- One half of a mandolin's body wall, from the middle of the tail to the neck; 3,000 a year.
- Keeps top and back 40 mm apart, from z = 3.8 to 43.8 mm above the back's outer rim face.
- Outer face, from the tail's middle: 16.3 mm straight, R50 for 12°, R128.6 for 78°, R121 for 47°, 72.5 straight, then R50 for 47° the other way.
- Wooden blocks back it at both ends.
- Screws of 2.9 mm pass into the tail block at 11 mm from the middle, z = 34, and on the middle line at z = 13 and 24, where the other half of the wall meets this one.
- Strings pull tail and neck together with up to 850 N.
- The complete instrument may weigh 1.1 kg.

A wall that follows this line could be sawn from solid wood, but the grain would run out across it in the curves and it would have to be thick. I bend it hot from one maple strip, so the grain follows the curve all the way.

The thickness is 2 mm. At the tightest bend, about 49 mm to the middle of the strip, the surface stretches by 1/49, or 2 %. At 4 mm it would be twice that, and the wall twice as heavy.

The section is the same from end to end, so the strip can be planed before bending. It is 40 mm high and about 415 mm long.

The screw holes are 3.2 mm, which clears the 2.9 mm screws so that their threads bite only in the block. One hole is whole. The two on the middle line are half holes, completed by the other side at the seam.

The part in OpenSCAD (millimetres):

```openscad
// Bass side.

$fn = 96;

BOUT = 128.6;  // half the width
DEPTH = 47.6;  // depth at the rim
TAIL_X = -139.5;  // bridge to tail
PLATE_T = 3.8;  // the plates at the rim
SIDE_T = 2;  // the sides
SIDE_H = DEPTH - 2 * PLATE_T;
TAIL_RUN = [[16.3, 0], [50, 12]];  // flat under the tailpiece
BOUT_RUN = [[BOUT, 78], [121, 47], [60.5, 0]];
NECK_RUN = [[12, 0], [50, -47]];
RIM = concat(TAIL_RUN, BOUT_RUN, NECK_RUN);  // [length, 0] or [radius, turn to the right]
TAIL_SCREWS = [[-11, 34], [11, 34], [0, 13]];
TAIL_SCREW_HOLE = 3.2;
PIN_Z = 24;
TAIL_HOLES = concat(TAIL_SCREWS, [[0, PIN_Z]]);

eps = 0.01;

// Points along the runs of RIM from run i on, with one facet per degree of bend.
function run_points(inset, start, heading = 90, i = 0) =
    i == len(RIM) ? [] :
    let (
        size = RIM[i][0],
        turn = RIM[i][1],
        radius = size - inset * sign(turn),
        steps = max(1, ceil(abs(turn))),
        points = [
            for (k = [1 : steps])
                let (
                    part_turn = turn * k / steps,
                    chord = turn == 0 ? size : 2 * radius * sin(abs(part_turn) / 2),
                    way = heading - part_turn / 2
                )
                start + chord * [cos(way), sin(way)]
        ]
    )
    concat(points, run_points(inset, points[steps - 1], heading - turn, i + 1));

// The rim's lines and bends from tail to neck, moved to their right by inset.
function rim(inset) =
    let (start = [TAIL_X + inset, 0])
    concat([start], run_points(inset, start));

function reversed(points) = [for (i = [len(points) - 1 : -1 : 0]) points[i]];

module side() {
    translate([0, 0, PLATE_T])
        linear_extrude(height = SIDE_H)
            polygon(concat(rim(0), reversed(rim(SIDE_T))));
}

module tail_holes() {
    for (p = TAIL_HOLES)
        translate([TAIL_X - eps, p[0], p[1]])
            rotate([0, 90, 0])
                cylinder(d = TAIL_SCREW_HOLE, h = SIDE_T + 2 * eps);
}

difference() {
    side();
    tail_holes();
}
```
